Four propellers of a seawater quadcopter need ducts that guide the air and take knocks from the side. Datum: the rotors' middle, on the guard's underside.

- Propellers: 90 mm across, at (±53.6, ±53.6), up to 40,000 rpm. Their tips turn about 6 to 8.5 mm above the datum. Air enters from above.
- Seven aluminium standoffs come down onto the guard, their ends 10 mm above the datum: (±15.25, -91.7), (±45, 0), (0, ±35), (0, 83). Each has a hexagon foot, 6 mm across flats and 1 mm high.
- M3 screws from below clamp each standoff with about 250 N.
- A flat plate lies under the middle four. A transmitter 31 mm square and 7.5 high stands on it in the centre.
- Overall width: 240 mm at most.
- Water must run out freely.
- 1,000 a year.

Four ducts, their links and seven seats in one light part, a thousand times a year, justify an injection mould. Polycarbonate takes the knocks.

Each duct is 11 mm high with a 1.4 mm wall. The bore is 93 mm at the bottom and flares from 4.5 mm up to 103.4 mm at the lip, as an inlet. At tip height the gap widens upward from about 1.8 to 3 mm. The lips are 105.8 mm across, so the guard measures 213 mm and neighbouring ducts stand 1.3 mm apart. Webs join them, 1.8 mm thick at the top, and leave the middle open for the transmitter and for water.

Walls, webs and bosses have 1 degree of draft and widen upward, so the part leaves a two-plate mould parted at the lips.

Each standoff's foot sits on a boss with walls near 1.7 mm, in a round recess 7.2 mm across that is cut 1 mm deep into the webs and, at the nose and the sides, notches the ducts' lips. It bears on 22 mm²: 250 / 22 = 11 MPa.

The model, in CadQuery:

```python
"""Guard."""

import math
import cadquery as cq

DIAGONAL = 151.5
ARM = DIAGONAL / 2 / math.sqrt(2)
ROTORS = {1: (-1, 1, -1, 185), 2: (-1, -1, 1, 234), 3: (1, 1, 1, 96), 4: (1, -1, -1, 248)}
QUARTERS = [(sx, sy) for sx, sy, _, _ in ROTORS.values()]
M3_CLEAR = 3.2
BOSS_H = 10
NOSE_X, NOSE_Y, SIDE_X, SPINE_Y, TAIL_Y = 15.25, -91.7, 45, 35, 83
END_POSTS = [(-NOSE_X, NOSE_Y), (NOSE_X, NOSE_Y), (0, TAIL_Y)]
MID_POSTS = [(-SIDE_X, 0), (SIDE_X, 0), (0, -SPINE_Y), (0, SPINE_Y)]
POSTS = END_POSTS + MID_POSTS
RING_BORE, RING_LIP, RING_H, RING_WALL, LIP_LAND, LIP_EDGE, FLARE_FROM = 93, 105.8, 11, 1.4, 1.2, 0.7, 4.5
DRAFT = 1
WEB_T, WEB_FLOOR, BOSS_D, SEAT_D = 1.8, 1, 6.8, 7.2
BOW_X, BOW_R, BOW_ANGLE, SIDE_RIB_X, NOSE_WALL_Y, TAIL_WALL_Y = 84, 60, 30, 60, -95.4, 88.5


def turned(profile):
    """A body of revolution about z from (radius, z) corners."""
    return cq.Workplane("XZ").polyline(profile).close().revolve(360, (0, 0), (0, 1))


LEAN = math.tan(math.radians(DRAFT))


def duct(radius, top_radius, straight, top):
    """The solid inside a wall that rises with draft and then flares to the lip."""
    profile = (
        cq.Workplane("XZ")
        .lineTo(radius, 0)
        .lineTo(radius + straight * LEAN, straight)
        .tangentArcPoint((top_radius, top), relative=False)
    )
    if top < RING_H:
        profile = profile.lineTo(top_radius + LEAN, RING_H)
    return profile.lineTo(0, RING_H).close().revolve(360, (0, 0), (0, 1))


def guard_bores():
    bore = duct(RING_BORE / 2, RING_LIP / 2 - LIP_LAND, FLARE_FROM, RING_H)
    return [bore.translate((sx * ARM, sy * ARM, 0)) for sx, sy in QUARTERS]


def guard_seats():
    """The room of each standoff's foot and screw."""
    seat = turned([(0, 0), (M3_CLEAR / 2, 0), (M3_CLEAR / 2 + BOSS_H * LEAN / 2, BOSS_H), (SEAT_D / 2, BOSS_H), (SEAT_D / 2 + 0.1, RING_H), (0, RING_H)])
    return [seat.translate((x, y, 0)) for x, y in POSTS]


def web_section(x=0):
    foot = WEB_T / 2 - (RING_H - WEB_FLOOR) * LEAN
    return [(x - foot, WEB_FLOOR), (x + foot, WEB_FLOOR), (x + WEB_T / 2, RING_H), (x - WEB_T / 2, RING_H)]


straight_webs = [((-ARM, y), (ARM, y)) for y in (NOSE_WALL_Y, NOSE_Y + 1.2, -SPINE_Y, SPINE_Y, TAIL_Y, TAIL_WALL_Y)]
straight_webs += [((s * x, -ARM), (s * x, ARM)) for s in (-1, 1) for x in (SIDE_X, SIDE_RIB_X)] + [((0, TAIL_Y), (0, TAIL_WALL_Y))]

guard = cq.Workplane("XY")
ring = duct(RING_BORE / 2 + RING_WALL, RING_LIP / 2 - LEAN, FLARE_FROM - 0.8, RING_H - LIP_EDGE)
for sx, sy in QUARTERS:
    guard = guard.union(ring.translate((sx * ARM, sy * ARM, 0)))

for start, end in straight_webs:
    run = cq.Vector(*end) - cq.Vector(*start)
    plane = cq.Plane(origin=(*start, 0), xDir=cq.Vector(0, 0, 1).cross(run), normal=run)
    guard = guard.union(cq.Workplane(plane).polyline(web_section()).close().extrude(run.Length))

bow = (
    cq.Workplane("XZ")
    .polyline(web_section(BOW_R))
    .close()
    .revolve(2 * BOW_ANGLE, (0, 0), (0, 1))
    .rotate((0, 0, 0), (0, 0, 1), 180 - BOW_ANGLE)
    .translate((BOW_X + BOW_R, 0, 0))
)
for turn in (0, 180):
    guard = guard.union(bow.rotate((0, 0, 0), (0, 0, 1), turn))

post = turned([(0, 0), (BOSS_D / 2 - BOSS_H * LEAN, 0), (BOSS_D / 2, BOSS_H), (0, BOSS_H)])
for x, y in POSTS:
    guard = guard.union(post.translate((x, y, 0)))

for room in guard_bores() + guard_seats():
    guard = guard.cut(room)

result = guard
```
